- One of two friction faces that clamp a bronze worm wheel, so that it slips when a robot's head is shoved.
- Centred on a 30 mm shaft with a keyway 5 mm wide and 2.8 deep.
- The wheel turns freely on the same shaft. It is 10 mm wide, with a 0.5 mm chamfer at its bore.
- A disc spring, 30.5 x 50 mm, presses the stack with 2 kN.
- Slip is wanted at about 10 N m, shared by both faces. The plate itself must never turn on the shaft.
- The worm passes about 30 mm from the shaft's axis.
- Greased, inside a sealed housing.
- 400 a year.

The slip torque sets the diameter. With 2 kN, greased friction of about 0.12 and contact from 31 to 50 mm diameter, two faces give 2 x 2,000 x 0.12 x 0.020 m = 9.6 N m. An outside of 50 mm also matches the spring and stays 5 mm clear of the worm.

If the plate turned, it would work on the spring and nut. A tab, 4.9 mm wide, therefore reaches 2.2 mm into the keyway and stops 0.6 short of its floor. It carries 5 N m / 13.9 mm = 360 N on 2.2 x 2 mm, or 82 MPa, well below the yield of 304.

The plate is cut by laser from 2 mm sheet, tab included, and tumbled so that no burr scores the bronze. The bore is 30.2 mm, so it slides on easily.

The part in CadQuery (millimetres):

```python
"""Clutch plate."""

import cadquery as cq

KEY = 5
SEAT_D = 30
CLUTCH_PLATE = (50, 2)
CLUTCH_TAB = 2.2


def make_clutch_plate():
    """Its tab runs in the shaft's keyway."""
    tab = (
        cq.Workplane("XY", origin=(SEAT_D / 2 - CLUTCH_TAB, 0, 0))
        .box(KEY, KEY - 0.1, CLUTCH_PLATE[1], centered=(False, True, False))
    )
    return (
        cq.Workplane("XY")
        .circle(CLUTCH_PLATE[0] / 2)
        .circle(SEAT_D / 2 + 0.1)
        .extrude(CLUTCH_PLATE[1])
        .union(tab)
    )


result = make_clutch_plate()
```
